**Hose connection on a suction chamber**
- Short lengths of cut copper-clad wire arrive by hose and must pass into the chamber without catching.
- Distances from the outer face of the chamber's wall, which is 2 mm sheet steel with a 16 mm hole:
  - The outer face of the box's back panel is 20.5 mm away. The panel has a 28 mm hole in line, and is fitted after this part.
  - The hose comes from behind and must be joined outside the panel.
- The hose has a 16 mm bore and ends in a soft cuff, 25 mm outside. The cuff's bore is 17.7 mm, it grips over 20 mm of length, and it is pushed on by hand.
- Suction is 8 kPa; the joint to the chamber must be airtight.
- Each machine has two such hoses, so 120 pieces a year are needed. Indoors.

A plain piece of tube is enough here, sawn square and welded over the hole in the chamber's wall. Mild steel welds to the sheet and is painted together with the box.

The bore is 16 mm, like the hose and the hole, so there is no step inside on which wire ends could collect. The outside is 18 mm, which stretches the cuff by 0.3 mm; that holds and seals it without a clamp. Suction adds no pull to loosen it, as it draws the hose onto the tube. These two diameters leave a 1 mm wall.

The length follows from the back panel. The tube needs 20.5 mm to get through it and 20 mm for the cuff, so 40.5 mm at least. I make it 50 mm: the cuff then ends 9.5 mm behind the panel, where it can be seen and pulled off. The panel's 28 mm hole passes freely over the tube when the box is closed.

The part in build123d (millimetres):

```python
"""Hose spigot."""

from build123d import *

DUCT_D = 18
SPIGOT_L = 50
RIGHT = (1, 0, 0)
REAR = (0, 1, 0)
UP = (0, 0, 1)
CUT = Mode.SUBTRACT
AXES = {"X": (RIGHT, REAR, UP), "Y": (REAR, RIGHT, UP), "Z": (UP, RIGHT, REAR)}  # the axis, then u and v across it


def across(axis, at):
    """The sketch plane across an axis: (y, z) on X, (x, z) on Y, (x, y) on Z."""
    return {"X": Plane.YZ.offset(at), "Y": Plane.XZ.offset(-at), "Z": Plane.XY.offset(at)}[axis]


def rod(axis, span, d, at=((0, 0),), mode=Mode.ADD):
    with BuildSketch(across(axis, min(span))) as sketch:
        with Locations(*at):
            Circle(d / 2)
    extrude(sketch.sketch, max(span) - min(span), dir=AXES[axis][0], mode=mode)


def bore(axis, span, d, at=((0, 0),)):
    rod(axis, span, d, at, CUT)


outside = DUCT_D
inside = DUCT_D - 2
length = SPIGOT_L

with BuildPart() as ring:
    rod("Z", (0, length), outside)
    bore("Z", (0, length), inside)

result = ring.part
```
